Four charge lamps sit in a row on a small circuit board, 7.6 mm apart, behind a dark clear cover. Seen from outside they should read as one lit strip. Design the piece that does this.

Take the board's lamp side as the datum. The board is 1.6 mm thick, and has a 2 mm hole 15 mm either side of the row's middle, on the row's own line. Keep 2 mm free above the board for the lamps. Behind the board, 1.5 mm is free up to the carrier that holds it. The cover's inner face is 5.9 mm above the board and must not be touched. The piece is fixed to the board before the pod is closed, and stays dry. It carries no load but must not rattle. We build 20,000 a year.

The lamps' centres span 22.8 mm, so a lens 35 mm long and 6.4 mm wide, with round ends, covers them all and runs past the two holes. It is opal acrylic, which scatters each lamp's light along the strip; clear acrylic would show four separate points. The lens's face is only 3 to 5 mm above the lamps, which are 7.6 mm apart, so the strip stays somewhat brighter over each one. Choose the opal grade by a lit sample behind the dark cover before the material is ordered.

The lens begins 2.2 mm above the board, clear of the lamps, and ends at 5 mm. That leaves 0.9 mm to the cover.

Two posts, 3.2 mm thick, set this height. Below each, a 1.9 mm pin goes through the board's hole with just enough play for glue, and stands 0.4 mm out behind, with a tapered tip to find the hole. Glue needs no screw heads near the light, and it stops any rattle.

The bar is injection moulded in one piece and parted under the lens. Its sides lean in by 2 degrees, so it leaves the mould without scuffs that would show when lit.

The part in FreeCAD (millimetres):

```python
"""Light bar."""

from math import radians, tan

import FreeCAD as App
import Part
from FreeCAD import Vector

SIDES = (-1, 1)
DRAFT = 1
GLUE = 0.06  # play of a glued seat
LIGHT_L = 35
LIGHT_W = 6.4
LENS_Z = 2.2
LIGHT_PEG_X, LIGHT_PEG_D = 15, 2
BOARD_T = 1.6


def lean(height, angle=DRAFT):
    return abs(height) * tan(radians(angle))


def both(x, y):
    """A place and its mirror image."""
    return [(s * x, y) for s in SIDES]


def slot(length, width, z):
    """A wire with round ends, length and width overall."""
    r = width / 2
    x = length / 2 - r
    return Part.Wire([
        Part.LineSegment(Vector(-x, -r, z), Vector(x, -r, z)).toShape(),
        Part.Arc(Vector(x, -r, z), Vector(x + r, 0, z), Vector(x, r, z)).toShape(),
        Part.LineSegment(Vector(x, r, z), Vector(-x, r, z)).toShape(),
        Part.Arc(Vector(-x, r, z), Vector(-x - r, 0, z), Vector(-x, -r, z)).toShape(),
    ])


inset = 2 * lean(5 - LENS_Z, 2)
lens = Part.makeLoft(
    [slot(LIGHT_L, LIGHT_W, LENS_Z), slot(LIGHT_L - inset, LIGHT_W - inset, 5)],
    True,
    True,
)

pegs = []
r = LIGHT_PEG_D / 2 - GLUE
for x, y in both(LIGHT_PEG_X, 0):
    pegs.append(Part.makeCone(3.2 / 2 - lean(LENS_Z), 3.2 / 2, LENS_Z, Vector(x, y, 0)))
    pegs.append(Part.makeCylinder(r, BOARD_T, Vector(x, y, -BOARD_T)))
    pegs.append(Part.makeCone(r - 0.3, r, 2 - BOARD_T, Vector(x, y, -2)))

bar = lens.multiFuse(pegs).removeSplitter()

result = bar
Part.show(result)
```
